Each track motor of our crawler hangs on a 12 mm steel plate, 184 mm high, which bends too much by itself. Design the rib that stiffens it. Two go on each plate, on edge, 85 mm above and below the motor's axis; we need 400 a year.

Measure from the motor's axis and the plate's inner face. The plate starts 270 mm ahead of the axis, at a frame tube, and ends 92 mm behind it. The track beam supports it up to 215 mm ahead of the axis. The motor's flange is 152 mm square and 20 mm deep, and its bolts lie 57 mm ahead of and behind the axis. A frame cheek runs parallel to the plate, 69 mm inward.

The track pulls forward with up to 18 kN, 102 mm outward of the plate's inner face. Mud and stones reach this place.

The pull bends the plate about a vertical line. Alone it would carry 18,150 N × 96 mm on 4,416 mm³, or 395 MPa, which is past yield for S355. Depth inward cures that, and the cheek allows 69 mm.

I use all of it. Two ribs 69 mm deep and 8 mm thick turn the plate into a channel of 27,200 mm³, which brings the stress to about 75 MPa.

The full depth runs from the frame tube to near the motor. From there the rib tapers to 12 mm at 72 mm behind the axis, so it still backs the plate beyond the last bolts at 57 mm. A 60 mm radius eases the change of depth. At 8 mm thick, the rib passes the motor's flange with 5 mm to spare.

It is a flat piece of S355, laser cut and welded along its straight edge. Cutting needs no tool at this volume, and the taper costs no extra operation.

CAD program (CadQuery, mm):

```python
"""Motor rib."""

import cadquery as cq

TRACK_Y = 475
SPROCKET_X = 515
BEAM_HALF = 90
PLATE = 12
MOTOR_Y = TRACK_Y - BEAM_HALF - PLATE
MOTOR_RIB_T = 8
CHEEK_T = 8
CHEEK_Y = 300
PIVOT_XS = (-570, 310)
AXLE_TUBE = 100
EAR_REACH = 65
AXLE_TUBE_XS = [x + s * (EAR_REACH + AXLE_TUBE / 2) for x, s in zip(PIVOT_XS, (1, -1))]

MOTOR_ROOT = AXLE_TUBE_XS[1] + AXLE_TUBE / 2 - SPROCKET_X

deep = MOTOR_Y - CHEEK_Y - CHEEK_T / 2

result = (
    cq.Workplane("XY")
    .polyline([(MOTOR_ROOT, 0), (72, 0), (72, 12), (-75, deep), (MOTOR_ROOT, deep)])
    .close()
    .extrude(MOTOR_RIB_T / 2, both=True)
    .edges(cq.selectors.NearestToPointSelector((-75, deep, 0)))
    .fillet(60)
)
```
